Three cameras look ahead from a quadcopter's nose, and this part holds and aims them. Datum: midpoint between its two frame screws, on the frame's top; x left, y forward, z up.

- Frame: two 3 mm thick prongs, x 19.3 to 24.5 on each side, ending at y 6. Holes of 2.2 mm at x ±21.8, y 0 and −4. Screws from below reach z 6.5.
- Colour camera: barrel 10.3 x 11.5 mm long, board 12.4 x 10.3.
- Tracking camera: barrel 14 x 9 mm long, board 14 x 14, lens head 17.5.
- Depth camera: board 14.6 x 26.7; lens 8.4 mm, 8.2 high from the board, a 5.2 mm square emitter, 4 high, 15.7 below it, two screw holes 8 below the lens, 10.4 apart.
- Barrels must be adjustable, then locked.
- Propellers sweep 60 mm round (±91, 12), z 12 to 19. Colour and depth need 37.5° clear to each side.
- Ground at z −33. Vibration to 250 Hz; cameras weigh 9 g.
- 500 a year.

Four optics have to share a narrow face, so they stand two by two: colour over tracking on one side, depth lens over emitter on the other. The tracking barrel sits at z −1.8, with its board in the gap between the prongs, which keeps the face low. The face stands at y 14. From there the depth lens, the worse placed, sees clear for 44° to the side.

Colour and tracking barrels slide into bores 0.05 mm larger, each slit by 1 mm and drawn shut with a small screw. Until then a lens can be focused and its board squared; ledges stop the board and a lip keys its edge. The depth camera stands on two bosses, and its emitter shines through a flared window.

Wings 8.5 mm high sit on the prongs, each with a screw and a peg. PA12 is powder-printed face down, so that the bores come out round; the two clamp bores are then reamed.

CAD program (CadQuery, mm):

```python
"""Nose pod.

Origin: middle of the pod's front face, level with the frame's top; x left, y backward, z up.
The datum between the frame screws lies at y 14 here.
PRONG_HOLE, PRONG_PEG_Y and POD_Y are measured from the aircraft's centre."""

import cadquery as cq

PLATE_T = 3
PRONG_X = 24.5
PRONG_HOLE = (21.8, 54)
LEAD_IN = 0.3
PEG_D = 2
PRONG_PEG_Y = 50
PILOT = {2: 1.6, 1.7: 1.35, 1.4: 1.1}  # for thread-forming screws in nylon, which go in 2 d and their point
PINCH_SCREW_L = 8
THIN_T = 1
POD_Y, POD_T, WING_X, WING_H, WING_L = -68, 5, 14, 8.5, 20
COLOUR_AT, FISHEYE_AT, TOF_X, TOF_Z, EMITTER_Z = (6, 16.8), (5.9, -1.8), -10.3, 14, -1.7
COLOUR_D, HOLDER_D, HOLDER_L, LENS_D, LENS_SET, TOF_D = 10.3, 14, 9, 17.5, 0.9, 8.4
COLOUR_L, COLOUR_BOARD = 10.5, (12.4, 10.3)  # the length from face to board; the barrel stands 1 mm out of the face
BORE_PLAY, SEAT_PLAY, KEY_PLAY = 0.05, 0.4, 0.25  # round a barrel in its clamp and behind it, and at the edge of its board
LUG_AT, LUG_D, SLIT, POD_EDGE = (13.3, -13.3), 4, 1, 0.6
TOF_SCREWS = [(TOF_X - 5.2, 6), (TOF_X + 5.2, 6)]
TOF_Y = 6.5
TOP_PINCH_Z, SIDE_PINCH_X, PINCH_GRIP = 23.5, 17, 2.5


def both_sides(half):
    """Corners on the +x side, followed by their mirror images."""
    return half + [(-c[0], *c[1:]) for c in reversed(half)]


def outline(corners):
    """A flat face through corners (x, y) or (x, y, radius)."""
    points = [c[:2] for c in corners]
    face = cq.Sketch().polygon(points + points[:1])
    for x, y, radius in (c for c in corners if len(c) == 3):
        face = face.reset().vertices(cq.selectors.NearestToPointSelector((x, y, 0))).fillet(radius)
    return face.reset()


def across(y, x=0, z=0):
    """The plane at y, drawn in x and z; its normal points to the nose."""
    return cq.Workplane("XZ", origin=(x, y, z))


def make_peg():
    return cq.Workplane("XY").circle(PEG_D / 2).extrude(-(PLATE_T - 1)).edges("<Z").chamfer(LEAD_IN)


POD_PINCHES = [
    cq.Plane((COLOUR_AT[0] + PINCH_GRIP, POD_T / 2, TOP_PINCH_Z), (0, 1, 0), (1, 0, 0)),
    cq.Plane((SIDE_PINCH_X, POD_T / 2, FISHEYE_AT[1] - PINCH_GRIP), (0, 1, 0), (0, 0, -1)),
]


def pinch_bore(seat):
    """Room for a clamp screw that crosses a slit: its head, a clear hole up to the slit, a pilot beyond."""
    return (
        cq.Workplane(seat).circle(1.55).extrude(14)
        .union(cq.Workplane(seat).circle(0.85).extrude(-PINCH_GRIP))
        .union(cq.Workplane(seat).circle(PILOT[1.4] / 2).extrude(-(PINCH_SCREW_L + 0.5)))
    )


def barrel_way(x, z, d, length):
    """Room for a camera's barrel outside its clamp, with a lead-in to the reamed bore."""
    wide, tight = (d + SEAT_PLAY) / 2, (d + BORE_PLAY) / 2
    lead_in = cq.Solid.makeCone(
        tight, wide, 2 * LEAD_IN, cq.Vector(x, POD_T - 2 * LEAD_IN, z), cq.Vector(0, 1, 0)
    )
    return across(POD_T, x, z).circle(wide).extrude(-length).union(cq.Workplane(obj=lead_in))


half = [(13, -13.8, 3), (18, -7.5, 6), (19.3, -3.5, 4), (21.5, 0), (PRONG_X, 0), (PRONG_X, WING_H), (19.6, WING_H, 3), (17.6, 18.5, 8), (11.5, 25, 7)]
pod = across(0).placeSketch(outline(both_sides(half))).extrude(-POD_T)
for s, inner in ((1, WING_X), (-1, 18.6)):  # wings that stand on the prongs
    pod = pod.union(
        cq.Workplane("XY", origin=(s * (inner + PRONG_X) / 2, 1, 0))
        .box(PRONG_X - inner, WING_L - 1, WING_H, centered=(True, False, False))
        .edges("|Z and >Y").fillet(2)
    )
pod = pod.intersect(
    cq.Workplane("XY")
    .placeSketch(outline(both_sides([(PRONG_X, 0, 5), (PRONG_X, 30)])))
    .extrude(30, both=True)
)
pod = (
    pod.edges()
    .filter(lambda e: max(e.positionAt(t).y for t in (0, 0.5, 1)) < 0.01 and e.positionAt(0.5).z > WING_H + 1)
    .fillet(POD_EDGE)
)

# spare lugs
lugs = [LUG_AT, (-LUG_AT[0], LUG_AT[1])]
pod = pod.union(across(0).pushPoints(lugs).circle(LUG_D / 2).extrude(-POD_T + 1))

# A saddle between the two cameras: each board stops on its ledges and is keyed by its lip
seats = ((FISHEYE_AT, HOLDER_D, (HOLDER_D, HOLDER_D), LENS_SET + HOLDER_L), (COLOUR_AT, COLOUR_D, COLOUR_BOARD, COLOUR_L))
left, low, high = FISHEYE_AT[0] - HOLDER_D / 2, FISHEYE_AT[1] + HOLDER_D / 4, COLOUR_AT[1] - COLOUR_D / 4
pod = pod.union(
    across(POD_T)
    .polyline([(left, low), (WING_X, low), (WING_X, WING_H), (left + HOLDER_D - 0.7, high), (left + 0.9, high), (left, WING_H)])
    .close()
    .extrude(POD_T - COLOUR_L - THIN_T)
)
for (x, z), d, (width, height), seat in seats:
    pod = pod.cut(barrel_way(x, z, d, COLOUR_L))
    pod = pod.cut(
        cq.Workplane("XY", origin=(x, seat, z))
        .box(width + 2, 3, height + 2 * KEY_PLAY, centered=(True, False, True))
    )

for s in (1, -1):
    pod = pod.union(make_peg().translate((s * PRONG_HOLE[0], -PRONG_PEG_Y - POD_Y, 0)))

openings = (
    cq.Sketch()
    .push(lugs).circle(PILOT[2] / 2).reset()
    # both clamp bores are reamed
    .push([COLOUR_AT]).circle((COLOUR_D + BORE_PLAY) / 2).reset()
    .push([(COLOUR_AT[0], COLOUR_AT[1] + 6)]).rect(SLIT, 12).reset()
    .push([FISHEYE_AT]).circle((HOLDER_D + BORE_PLAY) / 2).reset()
    .push([(FISHEYE_AT[0] + 10, FISHEYE_AT[1])]).rect(20, SLIT).reset()
    .push([(TOF_X, TOF_Z)]).circle(TOF_D / 2 + 0.7).reset()
    .push([(TOF_X, EMITTER_Z)]).rect(5.6, 5.6).reset()
    .clean()
)
pod = pod.cut(across(-1).placeSketch(openings).extrude(-POD_T - 1))
pod = pod.cut(across(0, *FISHEYE_AT).circle(LENS_D / 2 + 0.4).extrude(-LENS_SET))

# the emitter's funnel
funnel = [
    cq.Sketch().rect(width, width).vertices().fillet(radius).reset().moved(cq.Location((0, 0, -y)))
    for y, width, radius in ((0, 10.6, 1.6), (2.4, 5.8, 0.3))
]
pod = pod.cut(across(0, TOF_X, EMITTER_Z).placeSketch(*funnel).loft())

# bosses that carry the depth camera
pod = pod.union(across(TOF_Y).pushPoints(TOF_SCREWS).circle(2.1).extrude(TOF_Y - POD_T))
pod = pod.cut(across(TOF_Y).pushPoints(TOF_SCREWS).circle(PILOT[1.7] / 2).extrude(TOF_Y - 1))

for seat in POD_PINCHES:
    pod = pod.cut(pinch_bore(seat))

pod = pod.cut(
    cq.Workplane("XY")
    .pushPoints([(s * PRONG_HOLE[0], -PRONG_HOLE[1] - POD_Y) for s in (1, -1)])
    .circle(PILOT[2] / 2)
    .extrude(WING_H)
)

# slot for a cable tie
pod = pod.cut(
    cq.Workplane("XY", origin=(17.3, 10, 0)).rect(3, 6).extrude(WING_H).edges("|Z").fillet(1)
)

result = pod
```
